Main housing of a small servo. Datum: centre of its upper seam; x along the length, z up, mm.

- Covers: upper one is 37.9 x 17.9 inside its mouth; lower seam 40.3 x 20.3 at z -20.8. Four 2 mm screws pass at 35.4 x 15.5.
- x -10.05: output bearing, bore 6 x 2.5, underside at z -0.5, load 190 N. Below it, a potentiometer with a 4 mm bush; two 1.7 mm screws, 13.6 apart.
- x 1.35: bush 3.6 x 1.7, top at z -2.1. Gear Ø15.4 above it, fitted before its pin.
- x 10.35: motor Ø16 x 20 hanging from z -4.5, nose Ø4.5, three vents; its pinion meshes towards x 1.35. Above, a 1.5 mm pin with its foot at z 0.2, inside a rotating hat of bore 7.2 whose roof is at z 3.25.
- Board 19.6 x 17.2 x 1, centred at x -8.7, underside at z -17.3; notched 3 x 3 round the two screws at its -x end. At the other end a tongue 4.4 wide carries a thermistor 1 mm further, through the partition to the motor.
- Meshes jam if centres close 0.07; our moulds hold 0.1.
- 50,000 a year.

One part has to place the motor, two gear pins and the output bearing, so I put them all on a single 1.6 mm deck and mould it in PA6-GF30 with 1.4 mm walls below it.

Moulding alone would let the gears jam. The bearing post, potentiometer bore, bush seat, pin seat and upper lips therefore get 0.15 mm of stock a side and are milled in one set-up, which holds the post and both gear-pin seats to a 0.03 zone. The motor's nose seat is out of the cutter's reach under the hood. It is moulded with a 3° taper that centres the nose, and the milling is located from it.

The hood, Ø6.6, fits inside the rotating hat, opens towards the first gear and carries the end pin 2.9 mm deep in a gusseted boss. A flat on the bearing post lets that gear slide sideways under the hood. A peg in a motor vent stops the can turning. Ribs and a curved partition surround the can with 0.06 mm of play a side at its top, and four more ribs seat the board. Glue keeps the can up in its nose seat.

The part in CadQuery (millimetres):

```python
"""Middle case."""

import math
import cadquery as cq

CASE_L = 40.1
CASE_W = 20.1
MIDDLE_H = 20.8
CORNER_R, EDGE_R = 1.1, 0.15
DRAFT, FINE_DRAFT, SHUT_OFF_DRAFT = 1, 0.5, 3
SCREW_PITCH = (35.4, 15.5)
SCREWS = [(x * SCREW_PITCH[0] / 2, y * SCREW_PITCH[1] / 2) for x in (-1, 1) for y in (-1, 1)]
SCREW_HOLE = 2.2
COLUMN_R = 2
OUTPUT_CENTRES, PIN_CENTRES = 11.4, 9
OUTPUT_X = -CASE_L / 2 + 10
CENTRE_X = OUTPUT_X + OUTPUT_CENTRES
MOTOR_X = CENTRE_X + PIN_CENTRES
TOP_WALL = 1.1
MIDDLE_WALL = 1.4
RIB_T = 1
LIP_T, LIP_H, LAP_T, LIP_PLAY = 0.8, 0.8, 0.55, 0.05
LIP_L, LIP_W = (size - 2 * (TOP_WALL + LIP_PLAY) for size in (CASE_L, CASE_W))  # the register for the top cover, finished with the seats
COLUMN_BLEND = 0.5  # the lip under the top cover stops this far short of each screw column
DECK_Z = -2.5
DECK_T = 1.6
CRADLE_T = 0.9
CRADLE_ANGLE = 45
UNDER_DECK_Z = DECK_Z - DECK_T
LEAD_IN, INSIDE_R, CLEAR = 0.3, 0.35, 0.25  # what must not touch stays clear of two mouldings' scatter
PLASTIC_PRESS = 0.03
PILOT_PLAY = 0.02
BEARING_BORE = 6
BEARING_W = 2.5
CENTRE_PIN_L = 14
END_PIN_D = 1.5
END_PIN_L = 10
END_PIN_PRESS = 0.015  # 1% of the pin, which the nylon boss bears without cracking
BUSH_D, BUSH_L, BUSH_BOSS_D, BUSH_PROUD = 3.6, 1.7, 5.6, 0.15
STACK_FLOAT, OUTPUT_FLOAT = 0.3, 0.2  # end play on each pin, and of the output
THRUST_GAP = STACK_FLOAT / 3  # under, between and over the two gears on the centre pin
WHEEL_GAP = CLEAR + 2 * THRUST_GAP + STACK_FLOAT / 2
WHEEL_1_T = 0.8
WHEEL_2_T = 1.2
OUTPUT_WHEEL_T = 4
HAT_ROOF = 2
PINION_3_L = OUTPUT_WHEEL_T + OUTPUT_FLOAT + CLEAR + 2 * THRUST_GAP
HAT_H = WHEEL_2_T + PINION_3_L
THRUST_Z = DECK_Z + 0.4
GEAR_1_Z = THRUST_Z + THRUST_GAP
GEAR_2_Z = GEAR_1_Z + WHEEL_1_T + WHEEL_GAP
GEAR_3_Z = GEAR_2_Z + WHEEL_2_T + WHEEL_GAP
PIN_TOP_Z = THRUST_Z - BUSH_L + CENTRE_PIN_L
HOOD_D, HOOD_Z, HOOD_T, HOOD_OPEN, HOOD_BOSS_D = 6.6, -0.5, 1.3, 1.15, 3.6
HOOD_BOSS_Z = GEAR_2_Z + HAT_H - HAT_ROOF - STACK_FLOAT / 2
GUSSET_T, GUSSET_H = 0.8, 1.8
POST_D = 7.2
SKIRT_H = 1.7
OUTPUT_Z = GEAR_3_Z - SKIRT_H
JOURNAL_D = BEARING_BORE - 0.01
MOTOR_D = 16
MOTOR_PLAY = 0.06
MOTOR_NOSE_D = 4.5
MOTOR_NOSE_H = 1.2
MOTOR_VENT_R = MOTOR_D / 3
MOTOR_VENT_DEPTH = 1
PEG_D = 1.5
NOSE_SEAT_H = MOTOR_NOSE_H - LEAD_IN
MOTOR_Z = UNDER_DECK_Z - 0.4
POT_H = 5
POT_BUSH_D = 4
POT_EAR_T = 1
POT_EAR_PITCH = 13.6
POT_SCREW_L = 5
POT_PILOT = 1.45
POT_BOSS_D = 3.6
POT_Z = UNDER_DECK_Z - CLEAR  # it seats on its ears alone
POT_EAR_Z = POT_Z - POT_H + POT_EAR_T
BOARD_Z = -17.3
BOARD_T = 1
BOARD_RIBS_X = (-13.4, -1.5)
BOARD_LEDGE_Y = 7.4
WINDOW_W = 5.4
WINDOW_H = 6
FOOT_L, FOOT_W = (size + MIDDLE_H * math.tan(math.radians(FINE_DRAFT)) for size in (CASE_L, CASE_W))


def lean(height, angle=FINE_DRAFT):
    """What a drafted wall gains or loses over a height."""
    return height * math.tan(math.radians(angle))


def turned(points):
    """A turned piece, from the (diameter, height) corners of its half section."""
    return cq.Workplane("XZ").polyline([(d / 2, z) for d, z in points]).close().revolve(360, (0, 0, 0), (0, 1, 0))


def tapered(d, z, height, angle=FINE_DRAFT):
    """A drafted pin or boss that stands on z; a negative height hangs from it."""
    return turned([(0, z), (d, z), (d - 2 * lean(abs(height), angle), z + height), (0, z + height)])


def seat(d, z, depth, lead=LEAD_IN):
    """A straight seat with a lead-in at its mouth on z; a negative depth goes down."""
    return turned([(0, z), (d + lead, z), (d, z + math.copysign(lead, depth)), (d, z + depth), (0, z + depth)])


def placed(body, points):
    """Copies of a body, one at each point."""
    return cq.Workplane("XY").pushPoints(points).eachpoint(lambda loc: body.val().moved(loc))


def rounded_rect(length, width, radius):
    return cq.Sketch().rect(length, width).vertices().fillet(radius).reset()


def screw_corners(radius, height):
    """The four corners of the case, each rounded about its screw."""
    return (
        cq.Workplane("XY")
        .rarray(SCREW_PITCH[0] + radius, SCREW_PITCH[1] + radius, 2, 2)
        .rect(3 * radius, 3 * radius)
        .extrude(height)
        .edges("|Z")
        .fillet(radius)
    )


def room_outline(length, width, z, column=COLUMN_R, corner=0.25):
    """The inside of a case part, with a screw column in each corner."""
    x, y = length / 2, width / 2
    screw_x, screw_y = SCREW_PITCH[0] / 2, SCREW_PITCH[1] / 2
    side_x, side_y = screw_x - column, screw_y - column
    quarter = [
        (x, side_y - corner),
        (x - corner, side_y),
        (screw_x, side_y),
        (side_x, screw_y),
        (side_x, y - corner),
        (side_x - corner, y),
    ]
    points = (
        quarter
        + [(-px, py) for px, py in reversed(quarter)]
        + [(-px, -py) for px, py in quarter]
        + [(px, -py) for px, py in reversed(quarter)]
    )
    outline = cq.Workplane("XY", origin=(0, 0, z)).moveTo(*points[-1])
    for start, end in zip(points[::2], points[1::2]):  # a straight side, then a round corner
        outline = outline.lineTo(*start).tangentArcPoint(end, relative=False)
    return outline.close()


def rib(thickness, width, height):
    """A drafted rib that hangs from its root at the origin."""
    return cq.Workplane("XY").rect(thickness, width).extrude(-height, taper=FINE_DRAFT)


def output_post():
    """Carries the lower bearing; its flat lets gear 1 slip into mesh."""
    journal = (
        cq.Workplane("XY", origin=(0, 0, OUTPUT_Z))
        .circle(JOURNAL_D / 2)
        .extrude(BEARING_W)
        .faces(">Z")
        .edges()
        .chamfer(LEAD_IN)
    )
    flat = cq.Workplane("XY").box(POST_D, POST_D, POST_D, centered=(False, True, True))
    return (
        tapered(POST_D, DECK_Z, OUTPUT_Z - DECK_Z)
        .union(journal)
        .cut(flat.translate((BEARING_BORE / 2 + LIP_PLAY, 0, 0)))
    )


def pinion_hood():
    """Covers the motor pinion, is open toward gear 1, and carries the end pin."""
    roof_z, boss_r = HOOD_Z + HOOD_T, HOOD_BOSS_D / 2 - LEAD_IN
    opening = cq.Workplane("XY").box(HOOD_D, HOOD_D, HOOD_D, centered=(False, True, False))
    boss = cq.Workplane("XY", origin=(0, 0, DECK_Z)).circle(HOOD_BOSS_D / 2).extrude(HOOD_BOSS_Z - DECK_Z)
    gusset = (
        cq.Workplane("XZ")
        .polyline([(boss_r, roof_z), (HOOD_D / 2 - EDGE_R, roof_z), (boss_r, roof_z + GUSSET_H)])
        .close()
        .extrude(GUSSET_T / 2, both=True)
    )
    hood = (
        tapered(HOOD_D, DECK_Z, roof_z - DECK_Z)
        .cut(opening.translate((-HOOD_OPEN - HOOD_D, 0, DECK_Z)))
        .union(boss)
    )
    for angle in (-90, 0, 90):
        hood = hood.union(gusset.rotate((0, 0, 0), (0, 0, 1), angle))
    return hood.cut(seat(END_PIN_D - END_PIN_PRESS, HOOD_BOSS_Z, PIN_TOP_Z - END_PIN_L - HOOD_BOSS_Z))


def middle_case_skin():
    lip = (
        cq.Workplane("XY")
        .placeSketch(rounded_rect(LIP_L, LIP_W, 2 * LEAD_IN))
        .extrude(LIP_H)
        .faces(">Z")
        .edges()
        .chamfer(LEAD_IN)
        .cut(screw_corners(COLUMN_R + COLUMN_BLEND, LIP_H))  # four straight lips are left
    )
    bush_z = THRUST_Z - BUSH_PROUD
    return (
        cq.Workplane("XY", origin=(0, 0, -MIDDLE_H))
        .placeSketch(rounded_rect(FOOT_L, FOOT_W, CORNER_R))
        .extrude(MIDDLE_H, taper=FINE_DRAFT)
        .union(lip)
        .cut(room_outline(LIP_L - 2 * LIP_T, LIP_W - 2 * LIP_T, DECK_Z).extrude(LIP_H - DECK_Z))
        .union(output_post().translate((OUTPUT_X, 0, 0)))
        .union(pinion_hood().translate((MOTOR_X, 0, 0)))
        .union(tapered(BUSH_BOSS_D, DECK_Z, bush_z - DECK_Z).translate((CENTRE_X, 0, 0)))
        .cut(seat(BUSH_D - PLASTIC_PRESS, bush_z, BUSH_PROUD - BUSH_L).translate((CENTRE_X, 0, 0)))
        # the screw holes are cored from both ends
        .cut(placed(tapered(SCREW_HOLE + lean(MIDDLE_H), 0, -MIDDLE_H / 2), SCREWS))
    )


def motor_peg():
    tip_z = MOTOR_Z - MOTOR_VENT_DEPTH + EDGE_R
    return tapered(PEG_D, UNDER_DECK_Z, tip_z - UNDER_DECK_Z).faces("<Z").edges().chamfer(LEAD_IN)


def middle_case_room():
    mouth = LIP_H - MIDDLE_H
    height = UNDER_DECK_Z - mouth
    growth = 2 * lean(height)  # the walls between the bays are thicker at the deck
    inside_l, inside_w = FOOT_L - 2 * MIDDLE_WALL, FOOT_W - 2 * MIDDLE_WALL
    cradle_r = MOTOR_D / 2 + MOTOR_PLAY + lean(MOTOR_Z - mouth)
    leg_x = MOTOR_X - cradle_r * math.cos(math.radians(CRADLE_ANGLE))
    leg_middle = leg_x - CRADLE_T / 2

    # a curved partition and three ribs surround the motor's can
    beyond_leg = cq.Workplane("XY").box(CASE_L, CASE_L, CASE_L, centered=(False, True, True))
    can = tapered(2 * cradle_r, mouth, height).rotate((0, 0, 0), (0, 0, 1), 45)  # its seam lies between the ribs
    cradle = (
        tapered(2 * (cradle_r + CRADLE_T) + growth, UNDER_DECK_Z, -height)
        .translate((MOTOR_X, 0, 0))
        .cut(beyond_leg.translate((leg_middle, 0, mouth)))
        .union(rib(CRADLE_T + growth, CASE_W, height).translate((leg_middle, 0, UNDER_DECK_Z)))
        .union(rib(RIB_T + growth, CASE_W, height).translate((MOTOR_X, 0, UNDER_DECK_Z)))
        .union(rib(CASE_W / 2, RIB_T + growth, height).translate((MOTOR_X + CASE_W / 4, 0, UNDER_DECK_Z)))
        .cut(can.translate((MOTOR_X, 0, 0)))
    )
    bays = (
        room_outline(inside_l, inside_w, mouth, corner=0.6)
        .extrude(height, taper=FINE_DRAFT)
        .cut(cradle)
        .faces(">Z")
        .edges()
        .fillet(INSIDE_R)
    )
    window_growth = 2 * lean(-mouth)  # the window's draft is measured from z = 0
    window = (
        cq.Workplane("XY", origin=(MOTOR_X - cradle_r, 0, mouth))
        .rect(3 * CRADLE_T + window_growth, WINDOW_W + window_growth)
        .extrude(WINDOW_H, taper=FINE_DRAFT)
    )
    board_ribs = placed(
        rib(RIB_T + 0.1, 2.2, UNDER_DECK_Z - BOARD_Z - BOARD_T),
        [(x, side * (BOARD_LEDGE_Y + 1), UNDER_DECK_Z) for x in BOARD_RIBS_X for side in (-1, 1)],
    )
    pot_ears = [(OUTPUT_X, side * POT_EAR_PITCH / 2) for side in (-1, 1)]
    pot_ties = placed(  # ties each boss to the wall
        rib(POT_BOSS_D - RIB_T, 2, UNDER_DECK_Z - POT_EAR_Z),
        [(OUTPUT_X, side * (POT_EAR_PITCH + POT_BOSS_D) / 2, UNDER_DECK_Z) for side in (-1, 1)],
    )
    nose_seat = tapered(
        MOTOR_NOSE_D + 2 * lean(NOSE_SEAT_H, SHUT_OFF_DRAFT), MOTOR_Z, HOOD_Z - MOTOR_Z, SHUT_OFF_DRAFT
    )
    # centres the potentiometer by its bush
    pot_seat = seat(POT_BUSH_D + PILOT_PLAY, UNDER_DECK_Z, OUTPUT_Z + BEARING_W - UNDER_DECK_Z)
    # the rebate for the bottom cover's lip
    rebate = (
        cq.Workplane("XY", origin=(0, 0, -MIDDLE_H))
        .placeSketch(rounded_rect(inside_l + 2 * (LAP_T + LIP_PLAY), inside_w + 2 * (LAP_T + LIP_PLAY), 0.4))
        .extrude(LIP_H, taper=DRAFT)
    )
    return (
        bays.union(window)
        .cut(board_ribs)
        .cut(placed(tapered(POT_BOSS_D, UNDER_DECK_Z, POT_EAR_Z - UNDER_DECK_Z), pot_ears))
        .cut(pot_ties)
        .union(placed(seat(POT_PILOT, POT_EAR_Z, POT_SCREW_L - POT_EAR_T + 0.7), pot_ears))
        .cut(tapered(BUSH_BOSS_D, UNDER_DECK_Z, MOTOR_Z - UNDER_DECK_Z).translate((CENTRE_X, 0, 0)))
        .cut(tapered(HOOD_D, UNDER_DECK_Z, MOTOR_Z - UNDER_DECK_Z).translate((MOTOR_X, 0, 0)))
        .union(nose_seat.translate((MOTOR_X, 0, 0)))
        .cut(motor_peg().translate((MOTOR_X + MOTOR_VENT_R, 0, 0)))
        .union(pot_seat.translate((OUTPUT_X, 0, 0)))
        .union(rebate)
        .union(placed(tapered(SCREW_HOLE + lean(MIDDLE_H), mouth, -MIDDLE_H / 2 - mouth), SCREWS))
    )


result = middle_case_skin().cut(middle_case_room())
```
